The cabinet under a robot cell has a welded frame. It needs a horizontal member at front and rear, above and below: four a cell, 400 a year.

Each stands between two legs, 50 mm square, whose faces are 900 mm apart. Count x from the middle. The upper ones carry a steel deck held by M6 screws at x ±145 and ±435, on the member's centreline. At the front, two doors hang in the opening on M6 pivot screws at x ±435, 16 mm forward of the centreline. These point down from the upper member and up from the lower one.

The worst load comes when a pallet truck lifts the cell: 0.75 kN up at x ±190 on each lower member. The frame is coated after welding and stands in a dry workshop.

Square tube welds flush to the 50 mm legs, so I take 50 × 50 × 3 in S235, sawn to 900 mm. Under the pallet truck the moment is 750 × 0.26 = 195 N m. Through a nut hole the section modulus is about 7200 mm³, so that is 27 MPa, and the rail bends about 0.4 mm.

The 3 mm wall would give an M6 screw only three turns of thread. The holes are therefore 9 mm with a small countersink, for blind rivet nuts that go in after coating, when no paint can clog them.

Four holes lie on one side for the deck. Two lie on the opposite side for the door pivots, 16 mm off centre. With both sets in every rail, one piece serves all four places: the lower ones are turned over, which brings the pivot holes to face the opening. Some holes stay unused at the rear and below, but the welder cannot pick the wrong rail.

The model, in build123d:

```python
"""Long rail."""

import math
from collections import namedtuple
from functools import cache
from build123d import *

DRAFT = 1.5
LEAD_IN = 0.5
PITCH = {3: 0.5, 4: 0.7, 5: 0.8, 6: 1, 8: 1.25, 10: 1.5, 16: 2}


def grid(across, along, about=(0, 0)):
    """The corners of a rectangle; two points where one side is 0."""
    return sorted({(about[0] + i * across / 2, about[1] + j * along / 2) for i in (-1, 1) for j in (-1, 1)})


CELL_WIDTH = 1000
TUBE = 50
TUBE_WALL = 3
LONG_RAIL = CELL_WIDTH - 2 * TUBE
DOOR_GAP = 3
DOOR_PIVOT = 9
PIVOT_INSET = 12
RIVET_NUT = (9, 14, 10)  # shank, length and head
PIVOT_X = LONG_RAIL / 2 - DOOR_GAP - PIVOT_INSET
DECK_SCREW_X = (-435, -145, 145, 435)
Cut = namedtuple("Cut", "kind up at size top floor")
WAYS = {"+X": (1, 0, 0), "-X": (-1, 0, 0), "+Y": (0, 1, 0), "-Y": (0, -1, 0), "+Z": (0, 0, 1), "-Z": (0, 0, -1)}


def on(up, level, at=(0, 0), turn=0):
    """The place whose z points along up, at that level on its axis and at those coordinates on the two others."""
    point = list(at)
    point.insert("XYZ".index(up[1]), level)
    return Plane(point, (0, 0, 1) if up[1] == "X" else (1, 0, 0), WAYS[up]).location * Rot(0, 0, turn)


def broken(profile):
    """A turned outline (r, z), with each corner (r, z, c) broken by a chamfer c."""
    points = []
    for k, (r, z, *edge) in enumerate(profile):
        for other in (profile[k - 1], profile[(k + 1) % len(profile)]) if edge else ():
            share = edge[0] / math.dist((r, z), other[:2])
            points.append((r + (other[0] - r) * share, z + (other[1] - z) * share))
        if not edge:
            points.append((r, z))
    return points


def turned(profile):
    """An outline (r, z), revolved about z."""
    with BuildPart() as part:
        with BuildSketch(Plane.XZ):
            add(outline(broken(profile)))
        revolve(axis=Axis.Z)
    return part.part


def outline(points, radius=0):
    """A polygon with rounded corners."""
    area = sum(a[0] * b[1] - a[1] * b[0] for a, b in zip(points, [*points[1:], points[0]]))
    with BuildSketch() as sketch:
        Polygon(*(points if area > 0 else points[::-1]), align=None)
        if radius:
            fillet(sketch.vertices(), radius)
    return sketch.sketch


def oblong(width, height, radius, at=(0, 0)):
    with BuildSketch() as sketch:
        with Locations(at):
            RectangleRounded(width, height, radius)
    return sketch.sketch


def drafted(sketch, start, end, edge=0, axis="Y", draft=DRAFT):
    """A sketch drawn along y or z from start to end, narrowing by the draft, with a radius on its far edge."""
    with BuildPart() as part:
        extrude(sketch, abs(end - start), taper=draft)
        if edge:
            fillet(part.faces().sort_by(Axis.Z)[-1].edges(), edge)
    solid = part.part.mirror(Plane.XY) if (end > start) == (axis == "Y") else part.part
    return solid.moved(on("-Y" if axis == "Y" else "+Z", start))


@cache
def cutter(kind, size, depth):
    """The room that one feature leaves, from z = 0 down."""
    if kind in ("face", "pocket"):
        return drafted(oblong(size[0], size[1], size[2] if kind == "pocket" else 1), -depth, 0, axis="Z", draft=0)
    if kind == "keyseat":
        with BuildSketch() as slot:
            SlotOverall(size[1], size[0], rotation=90)
        return drafted(slot.sketch, -depth, 0, axis="Z", draft=0)
    if kind == "spigot":
        r, far = size[0] / 2, size[1] / 2
        return turned([(r - LEAD_IN, 0), (far, 0), (far, -depth), (r, -depth), (r, -LEAD_IN)])
    if kind == "groove":
        return turned([(size[0] / 2, 0), (size[1] / 2 + LEAD_IN, 0), (size[1] / 2, -LEAD_IN), (size[1] / 2, -depth), (size[0] / 2, -depth)])
    r = size / 2
    if kind == "tap":
        core, end = r - PITCH[size] / 2, depth + 2 * PITCH[size]
        return turned([(0, 0), (r, 0), (r, -depth), (core, -depth), (core, -end), (0, -end - core * math.tan(math.radians(20)))])
    if kind == "sink":
        return turned([(0, 0), (r, 0), (0, -r)])
    if kind == "seat":
        return turned([(0, 0), (r + LEAD_IN, 0), (r, -LEAD_IN), (r, -depth), (0, -depth)])
    if kind == "dowel":
        return turned([
            (0, 0), (r, 0), (r, -depth), (r - 0.1, -depth), (r - 0.1, -depth - 1), (0, -depth - 1 - (r - 0.1) * math.tan(math.radians(20)))
        ])
    return turned([(0, 0), (r, 0), (r, -depth), (0, -depth)])


def machine(cuts):
    """Takes the features off the part being built.

    tap and dowel are blind; thread, drill and ream go through; a port is a thread in a profile's core; a seat is a bore that fits.
    """
    for cut in cuts:
        tool = cutter(cut.kind, cut.size, abs(cut.top - cut.floor))
        with Locations(*[on(cut.up, cut.top, at, 90 * (cut.up[1] == "X")) for at in cut.at]):
            add(tool, mode=Mode.SUBTRACT)


TUBE_CORNER = 3


def rivet_nut_holes(up, at):
    side = sum(WAYS[up])
    return [Cut(kind, up, at, size, side * TUBE / 2, side * (TUBE / 2 - TUBE_WALL)) for kind, size in (("drill", RIVET_NUT[0]), ("sink", RIVET_NUT[2]))]


LONG_RAIL_CUTS = rivet_nut_holes("+Z", [(x, 0) for x in DECK_SCREW_X]) + rivet_nut_holes("-Z", grid(2 * PIVOT_X, 0, (0, DOOR_PIVOT - TUBE / 2)))
length = LONG_RAIL
cuts = LONG_RAIL_CUTS

with BuildPart() as part:
    with BuildSketch(Plane.YZ):
        RectangleRounded(TUBE, TUBE, TUBE_CORNER)
        Rectangle(TUBE - 2 * TUBE_WALL, TUBE - 2 * TUBE_WALL, mode=Mode.SUBTRACT)
    extrude(amount=length / 2, both=True)
    machine(cuts)

result = part.part
```
